An adapter locates a power chuck on an ISO 702-1 A2-6 spindle nose. Heights are from the spindle's flange face, angles from the drive button.

- Nose: 106.375 mm at the flange, 7°7'30" a side, 14 mm high.
- Six M12 bolts pass through on a 133.4 mm circle at 60, 90, 120, 240, 270 and 300°.
- Drive button: 19.05 mm diameter, up to 8 mm high, on the same circle.
- Chuck body: rear recess 170 mm H6, 5 mm deep. Its floor has room for M6 threads 12 mm deep on a 150 mm circle.
- The front face stops a 115 mm ring that arrives with up to 23.2 kN. A 66 mm nut, pulled back through its 0.2 mm of end float, stands 2.2 mm proud of that ring and must not touch the nose.
- It must go on one way only, come out of its close fit for service, and be balanced for 5,000 rpm.
- 600 a year.

Taper and flange face have to seat together each time the chuck is mounted, so the adapter is turned from a 42CrMo4 ring blank, hardened to 48 HRC, and ground on taper, spigot and both faces.

The thickness follows from the middle: 14 of nose, 2.2 of nut and 0.8 of clearance make 17. At the front the taper has narrowed to 102.1, which leaves a land under the 115 ring of about 2,000 mm²: 23,200 / 2,000 = 12 MPa.

The spigot is 169.98, for 0.02 play. Three M6 screws at 15, 135 and 225° hold it; the uneven spacing allows one position only. Their heads sink 7 deep from the spindle side. Two M8 threads on the same circle jack it out.

The button's pocket is 19.5 x 8.5. A shallow hole nearly opposite, 11 across, offsets the room that the button leaves in it.

CAD program (OpenSCAD, mm):

```openscad
// Spindle adapter. Its face for the spindle lies on z = 0.

$fn = 96;
eps = 0.01;

CLEAR = [[5, 5.5], [6, 6.6], [8, 9], [12, 13.5]];  // clearance hole for each thread
CHAMFER = 1;
RECESS_D = 170;
BOLT_M = 12;  // ISO 702-1 A2-6
BOLT_CIRCLE = 133.4;
BOLT_ANGLES = [60, 90, 120, 240, 270, 300];
ADAPTER_T = 17;
ADAPTER_PLAY = 0.02;
TAPER_D = 106.375;  // diameter at the flange face
TAPER_ANGLE = 7.125;  // half angle
TAPER_SMALL_D = TAPER_D - 2 * ADAPTER_T * tan(TAPER_ANGLE);
BUTTON_D = 19.5;  // pocket for the drive button
BUTTON_DEPTH = 8.5;
ADAPTER_M = 6;
ADAPTER_CIRCLE = 150;
ADAPTER_ANGLES = [15, 135, 225];  // uneven, so that it goes on one way only
ADAPTER_SEAT_D = 11;
ADAPTER_SEAT_DEPTH = 7;
JACK_M = 8;  // threads for jacking it out of the body
JACK_ANGLES = [165, 345];
BALANCE_D = 11;  // offsets the room that the button leaves in its pocket
BALANCE_DEPTH = 5;
BALANCE_ANGLE = 195;

module on_circle(d, angles) {
    for (a = angles)
        rotate([0, 0, a]) translate([d / 2, 0, 0]) children();
}

// Cuts upwards from z = 0.
module hole(d, depth) {
    translate([0, 0, -eps]) cylinder(d = d, h = depth + eps);
}

module through_hole(d) {
    hole(d, ADAPTER_T + eps);
}

module screw_seat(m, d, depth) {
    through_hole(lookup(m, CLEAR));
    hole(d, depth);
}

module blank() {
    r = (RECESS_D - ADAPTER_PLAY) / 2;
    c = CHAMFER;
    mouth = c / (1 - tan(TAPER_ANGLE));  // height at which the 45 degree chamfer meets the taper
    rotate_extrude($fn = 360)
        polygon([
            [TAPER_D / 2 + c, 0],
            [r - c, 0],
            [r, c],
            [r, ADAPTER_T - c],
            [r - c, ADAPTER_T],
            [TAPER_SMALL_D / 2, ADAPTER_T],
            [TAPER_D / 2 + c - mouth, mouth]
        ]);
}

module adapter() {
    difference() {
        blank();
        on_circle(BOLT_CIRCLE, BOLT_ANGLES)
            through_hole(lookup(BOLT_M, CLEAR));
        on_circle(BOLT_CIRCLE, [0])
            hole(BUTTON_D, BUTTON_DEPTH);
        on_circle(BOLT_CIRCLE, [BALANCE_ANGLE])
            hole(BALANCE_D, BALANCE_DEPTH);
        on_circle(ADAPTER_CIRCLE, JACK_ANGLES)
            through_hole(JACK_M);
        on_circle(ADAPTER_CIRCLE, ADAPTER_ANGLES)
            screw_seat(ADAPTER_M, ADAPTER_SEAT_D, ADAPTER_SEAT_DEPTH);
    }
}

adapter();
```
